A robot arm's cable bundle must be held at five places, so that its weight and its swinging loops don't pull on the connectors. Each holder carries a bought rubber grommet, made for a 90 mm hole in 4 mm sheet, whose lips reach 95 mm across. It is screwed to a flat seat on a casting, with two M8 threads 60 mm apart, their midpoint 125 mm from the bundle's axis; the seat is 26 mm deep, measured towards the bundle, and 88 mm wide. At two of the places an M8 earth screw sits midway between the others. Allow for 100 N along the bundle, in a dusty welding hall. We need 1,000 a year, all alike.

The grommet settles the sheet at 4 mm and the hole at 90. Everything else lies in one plane, so a flat laser-cut piece of S355 does the job without a bend.

A ring of 110 mm outside leaves 10 mm of steel round the hole, which backs the grommet's lips all round. From there the plate runs out 88 mm wide, as wide as the seat. The 100 N bend it at the seat's edge, 112 mm from the bundle: 11,200 N mm on 88 × 4² / 6 = 235 mm³ is 48 MPa. The narrow strips beside the hole see about as much, and S355 bears it easily.

All five get the third 9 mm hole for the earth screw, so there is only one part to stock. The corners are rounded to 10 mm. The blanks are tumbled, since the rubber is pushed in by hand over the cut edge, and then zinc-plated, 8 µm thick, passivated but not sealed. Painted all over, the bracket would put paint under the earth wire's ring terminal and against the casting, and leave the earth to the screw's thread alone. A spot masked round the middle hole would lie lower than the paint about it, and might not touch the casting. The zinc conducts on both faces and needs no masking. The designers of the two castings that take an earth screw are asked to leave that seat unpainted over its whole 26 × 88 mm, so that the bracket lies on bare metal there.

CAD program (build123d, mm):

```python
"""Cable bracket."""

from collections import namedtuple
from build123d import *

Screw = namedtuple("Screw", "pitch clear head socket sink")
METRIC = {3: Screw(0.5, 3.4, 5.5, 2.5, 6.5), 4: Screw(0.7, 4.5, 7, 3, 8), 5: Screw(0.8, 5.5, 8.5, 4, 10), 6: Screw(1, 6.6, 10, 5, 11), 8: Screw(1.25, 9, 13, 6, 15),
          10: Screw(1.5, 11, 16, 8, 18), 12: Screw(1.75, 13.5, 18, 10, 20), 16: Screw(2, 17.5, 24, 14, 26), 20: Screw(2.5, 22, 30, 17, 40)}  # ISO 4762
BRACKET_R, BRACKET_HOLE, BRACKET_REACH, BRACKET_SPREAD, BRACKET_THICK = 55, 90, 125, 30, 4
BRACKET_SCREWS = [(BRACKET_REACH, BRACKET_SPREAD), (BRACKET_REACH, -BRACKET_SPREAD)]
BRACKET_PAD = (26, 88)
EARTH_SCREW = (BRACKET_REACH, 0)  # the bracket is zinc-plated, not painted: it carries the earth from the ring terminal to the casting


def cable_bracket_plan():
    with BuildSketch() as sheet:
        Circle(BRACKET_R)
        Rectangle(BRACKET_REACH + BRACKET_PAD[0] / 2, BRACKET_PAD[1], align=(Align.MIN, Align.CENTER))
        fillet(sheet.vertices().filter_by(lambda corner: abs(corner.Y) > 1), 10)
        Circle(BRACKET_HOLE / 2, mode=Mode.SUBTRACT)
        with Locations(*BRACKET_SCREWS, EARTH_SCREW):
            Circle(METRIC[8].clear / 2, mode=Mode.SUBTRACT)
    return sheet.sketch


with BuildPart() as bracket:
    extrude(cable_bracket_plan(), BRACKET_THICK)

result = bracket.part
```
